Eight rollers in a pump head press a soft silicone tube against a track 8.4 mm wide between its kerbs, and each must turn freely so that it doesn't rub the tube; that makes 16,000 a year. Taking the roller's axis and mid-length as datum, it runs on a fixed 4 mm axle at a radius of 17 mm from the rotor's centre, between discs 14 mm apart, with a flanged polymer bush pressed in from each end (5.57 mm outside, 5.25 mm deep, flange 9.5 mm across and 0.75 mm thick). The load reaches 60 N, the speed on the axle is about 440 rpm, and water and ethanol splash the parts.

A roller is a plain sleeve, so it's turned from stainless 304 bar and parted off, which suits 16,000 a year and resists the splashes.

The outside is 10 mm. Eight on a 17 mm radius stand 13 mm apart, so 3 mm stays open between neighbours for the tube to recover its shape.

The 5.5 mm bore gives the bushes 0.07 mm of press and leaves a 2.25 mm wall. At 12 mm long, the roller spans the 8.4 mm track and reaches over both kerbs. With both flanges it measures 13.5 mm, so it has 0.5 mm of end play between the discs.

Both outer edges are chamfered 0.3 mm, so no sharp corner faces the tube. Under 60 N the two bushes see about 60 / (2 × 4 × 6) = 1.25 MPa.

The part in OpenSCAD (millimetres):

```openscad
// Roller.

$fn = 96;

roller_d = 10;
roller_l = 12;
roller_bore = 5.5;

// A round piece from its outline of (diameter, z).
module turned(points) {
    rotate_extrude()
        polygon([for (p = points) [p[0] / 2, p[1]]]);
}

half = roller_l / 2;

turned([
    [roller_bore, -half],
    [roller_d - 0.6, -half],
    [roller_d, 0.3 - half],
    [roller_d, half - 0.3],
    [roller_d - 0.6, half],
    [roller_bore, half]
]);
```
